- Needed: 200 a year, two in each delivery drone.
- Job: carries and steers a 6.3 kg battery that crews slide in from the rear by hand, several times a day, often offering it too low.
- Below: a flat 2 mm aluminium floor with three 3.4 mm clearance holes in line, 85 mm apart. The middle hole lies under the middle of the battery.
- Above: the battery, 238 mm long. Its underside must ride 7 mm above the floor. A groove 8.6 mm wide and 3 mm deep runs along it and flares at the front end.
- The floor ends 120 mm behind the middle hole.
- Load: a spring presses the battery down with 35 N, so each guide carries about 48 N while it slides.
- Dust, grit and rain water get in.

The battery has to slide on this piece for years without grease, so I choose acetal: it is slippery against metal and hardly swells in water. Under 48 N the pressure is tiny, and wear and feel matter more than strength.

The section follows from the groove. A width of 8 mm leaves 0.3 mm on each side, and a height of 10 mm fills the 3 mm groove and holds the battery 7 mm off the floor.

The rear 25 mm ramp down to 0.8 mm, about 20 degrees, so a battery offered low is lifted as it is pushed. The top of the ramp is rounded so that the groove's edge doesn't catch. At 236 mm the guide ends just inside the floor's edge, and its level part supports over 200 mm of the battery.

The side view is cut by laser from plate planed to 8 mm, within 0.1 mm, which gives length, ramp and height in one cut. Unplaned plate won't do: extruded acetal sold as 8 mm can be up to about 1 mm thicker, and would then jam in the 8.6 mm groove. Three M3 threads are then made edgewise. Screws come up through the floor, so no head lies in the battery's way.

CAD program (build123d, mm):

```python
"""Battery guide. Its rear end ramps down to the floor, and lifts a battery that is offered low."""

from build123d import *

GUIDE_W = 8
GUIDE_H = 10
GUIDE_L = 236
GUIDE_PITCH = 85
GUIDE_RAMP = 25

half = GUIDE_L / 2
with BuildPart() as part:
    with BuildSketch(Plane.XZ) as side:
        Polygon((-half, 0), (half, 0), (half, GUIDE_H), (GUIDE_RAMP - half, GUIDE_H), (-half, 0.8), align=None)
        fillet(side.vertices().group_by(Axis.Y)[-1].sort_by(Axis.X)[0], 20)
    extrude(amount=GUIDE_W / 2, both=True)
    with GridLocations(GUIDE_PITCH, 0, 3, 1):
        Hole(3 / 2)

result = part.part
```
